Thin plastic fairings on a drone are screwed at their sides to the frame's flat plates, and come off often for service. A small bracket is needed at each screw.

- Fairing wall: 1.85 mm thick, leaning 3° inward towards the top.
- Its M4 × 10 stainless steel screw enters square to the wall, 8 mm above the plate, over a rubber washer 0.85 mm thick when squeezed.
- The plate is 1.9 mm thick. One M4 × 10 screw comes up through it, 18 mm behind the wall's inner face as measured at the height of the fairing's screw.
- Only the fairing's weight and the wind load it.
- The thread must outlast many removals, in rain.
- Six to an aircraft, 600 a year.

A folded tab would need a nut and would spring under the screw. A piece of 16 mm square 6061-T6 bar, 24 mm long, needs only sawing, drilling, tapping, anodising and one thread insert, and puts its centre at the required 8 mm above the plate.

The front is mitred by 3°, so the fairing lies flat on it and the screw pulls square. Its thread is blind and 9 mm deep; after washer and wall the screw reaches 7.3 mm in, so it cannot bottom. A plain M4 thread here would be aluminium under a thin anodised skin, which the stainless screw wears through over many removals; in rain the bared metal then corrodes against the steel. So the hole is drilled 4.2 mm and tapped 4.9 mm across for a stainless wire insert, M4 × 6: it fits in the 9 mm depth, and the screw reaches right through it, once the insert's tang is broken off and taken out. The insert is wound in after anodising, wet with corrosion-inhibiting primer, since it is stainless too; it then stays put, so the skin behind it is not worn.

The plate's screw has a tapped hole right through the block, 6 mm from the back end. That puts it 18 mm behind the face, and nearly 5 mm of metal remains between the two holes. One screw is enough at this load, and the block can be turned slightly to meet the fairing before it is tightened.

The model, in build123d:

```python
"""Cover block. The origin is where the fairing's screw enters the front face, 8 mm above the plate; x points out to the fairing, z up."""

import math
from build123d import *

Z = Vector(0, 0, 1)
DOWNWARD = (Align.CENTER, Align.CENTER, Align.MAX)


def facing(point, way):
    """A place whose z points along way: the mouth of a hole, or the seat of a screw's head."""
    return Plane(origin=point, z_dir=way).location


PITCH = {3: 0.5, 4: 0.7, 5: 0.8, 6: 1.0}
COVER_DRAFT = 3
BLOCK = 16
BLOCK_LENGTH = 24
BLOCK_FOOT = 6
BLOCK_THREAD = 9
INSERT_TAP = 4.9  # the thread that takes an M4 wire insert, across its roots
INSERT_DRILL = 4.2  # its core hole
BLOCK_FACE = Rot(0, 90 - COVER_DRAFT, 0)


def section(*points, plane=Plane.XZ):
    """A closed outline through (x, z) points, to extrude."""
    with BuildSketch(plane) as outline:
        with BuildLine():
            Polyline(*points, close=True)
        make_face()
    return outline.sketch


def drill(places, d, depth):
    """Holes that run into the piece from each place."""
    with Locations(*places):
        Cylinder(d / 2, depth, align=DOWNWARD, mode=Mode.SUBTRACT)


def tap_for_insert(places, depth):
    """Blind threads for M4 wire inserts, with the core hole three pitches deeper."""
    drill(places, INSERT_TAP, depth)
    drill(places, INSERT_DRILL, depth + 3 * PITCH[4])


def block_foot(length):
    return facing((BLOCK_FOOT - length, 0, -BLOCK / 2), -Z)


length = BLOCK_LENGTH

lean = BLOCK / 2 * math.tan(math.radians(COVER_DRAFT))
with BuildPart() as part:
    extrude(section((-length, -BLOCK / 2), (lean, -BLOCK / 2), (-lean, BLOCK / 2), (-length, BLOCK / 2)), BLOCK / 2, both=True)
    tap_for_insert([BLOCK_FACE], BLOCK_THREAD)  # stainless insert M4 x 6, wound in after anodising
    drill([block_foot(length)], 4, BLOCK)

result = part.part
```
